Spatter and grinding dust must be kept off the guide rail on the outer side of a robot track. This part shields one 3,000 mm stretch; 50 are needed a year.

Take the upper outer edge of the beam as datum. The beam's outer face has M8 threads 27.7 mm below it, every 250 mm, the first 125 mm from the middle of the stretch. Foot lugs on the same face end 63 mm below the edge.

The rail is 34 mm wide, its middle 55 mm inboard and its top 41 mm up. The moving carriage fills the space above the rail from 4 mm inboard of the face, up to 146 mm above the edge. Its uprights pass 93 mm inboard, and a pointer sweeps over everything at 167 mm. Nothing may touch as the carriage runs by. A person may lean on it, and a marker plate will be bonded on top.

The carriage leaves one path for a shield: up the beam's outer face, and inward above the moving parts. That is an angle with one fold, so I laser cut it from 3 mm DC01 sheet, fold it on the brake and paint it.

It is 2,997 mm long, which leaves 3 mm to the next cover. The face is 210 mm high. Its top comes 164 mm above the beam's edge, under the pointer, and the lip's underside clears the carriage's 146 mm by 15 mm. The lower edge stays 18 mm above the foot lugs.

The lip is 87 mm wide. It covers the whole rail and stops 9 mm short of the passing uprights. It also stiffens the free upper edge and gives the marker plate a flat place.

Twelve 9 mm holes, 18 mm above the lower edge, take M8 screws at the 250 mm pitch. All fixing is from outside, so a cover comes off without touching the carriage.

The part in build123d (millimetres):

```python
"""Near cover. The origin is the middle of its lower edge, on the outer face; Y points inboard and Z up.
The beam's upper outer edge lies at y = 3.04, z = 45.7."""

from build123d import *

SHEET = 3.04
BEND = 1.25  # inside radius, in thicknesses
CORNER_GAP = 0.5
CLEAR = {5: 5.5, 6: 6.6, 8: 9, 10: 11, 12: 13.5}
BOTH = (-1, 1)
NEAR, FAR = BOTH
BEAM = 139.7
BEAM_Y = 397
BEAM_OUT = BEAM_Y + BEAM / 2
COVER_Z, COVER_TOP, COVER_LIP, COVER_END = 222, 432, 87, 4708
END_COVER_L, COVER_PITCH, COVER_GAP = 685, 3000, 3
COVER_XS = [COVER_END - END_COVER_L - COVER_PITCH * (i + 0.5) for i in range(2)]
COVER_SCREW_Z, COVER_SCREW_PITCH, COVER_SCREW_IN = 240, 250, 60
COVER_SCREW_XS = [COVER_END - COVER_SCREW_IN - COVER_SCREW_PITCH * i for i in range(27)]
PAD_Y = 434
PAD_PITCH = 500
PAD_SCREW_PITCH = 20
PAD_XS = [COVER_XS[0] + PAD_PITCH * (3.5 - i) for i in range(13)]
UP = (Align.CENTER, Align.CENTER, Align.MIN)
FACING = {"+X": Rot(0, 90, 0), "-X": Rot(0, -90, 0), "+Y": Rot(-90, 0, 0), "-Y": Rot(90, 0, 0), "+Z": Rot(0, 0, 0), "-Z": Rot(180, 0, 0)}


def on(way, *point):
    """A place on a face, with its Z along the face's normal."""
    return Pos(*point) * FACING[way]


def y_way(side):
    return "+Y" if side > 0 else "-Y"


def set_back(t):
    """From a flange's outer face to the start of its bend."""
    return (BEND + 1) * t


def flange(at, out, up, width, height, t, past=(0, 0)):
    """A right-angle bend and its flange. at: the middle of the sharp outer corner; past: how far the flat overlaps each end, to close a corner."""
    back = set_back(t)
    with BuildPart() as part:
        with BuildSketch(Plane.YZ):
            with Locations((-back, back)):
                Circle(back)
                Circle(back - t, mode=Mode.SUBTRACT)
            Rectangle(back, back, align=(Align.MAX, Align.MIN), mode=Mode.INTERSECT)
        extrude(amount=width / 2, both=True)
        with Locations((-width / 2 - past[0], 0, back)):
            Box(width + sum(past), t, height - back, align=(Align.MIN, Align.MAX, Align.MIN))
    return part.part.moved(Plane(at, x_dir=Vector(out).cross(Vector(up)), z_dir=up).location)


COVER_H = COVER_TOP - COVER_Z
COVER_Y = BEAM_OUT + SHEET


def cover_holes(middle, length, side):
    """Places of the screws in the face, and of those in the lip, which only covers of the far side have."""
    face = [on(y_way(side), x - middle, 0, COVER_SCREW_Z - COVER_Z) for x in COVER_SCREW_XS if abs(x - middle) < length / 2]
    lip = [on("+Z", x - middle, PAD_Y - COVER_Y + s * PAD_SCREW_PITCH / 2, COVER_H) for x in PAD_XS if abs(x - middle) < length / 2 and side == FAR for s in BOTH]
    return face, lip


LONG_COVER = (COVER_XS[0], COVER_PITCH - COVER_GAP)


def cover(middle, length, side, closed):
    face, lip = cover_holes(middle, length, side)
    back = set_back(SHEET)
    short = back if closed else 0
    with BuildPart() as part:
        with Locations((-short / 2, -side * SHEET / 2, 0)):
            Box(length - short, SHEET, COVER_H - back, align=UP)
        add(flange((-short / 2, 0, COVER_H), (0, 0, 1), (0, -side, 0), length - short, COVER_LIP, SHEET, (0, short)[::side]))
        if closed:
            add(flange((length / 2, 0, (COVER_H - back) / 2), (1, 0, 0), (0, -side, 0), COVER_H - back, COVER_LIP, SHEET, (back - SHEET - CORNER_GAP, 0)[::side]))
        with Locations(*face):
            Hole(CLEAR[8] / 2, SHEET)
        if lip:
            with Locations(*lip):
                Hole(5 / 2, SHEET)
    return part.part


result = cover(*LONG_COVER, NEAR, False)
```
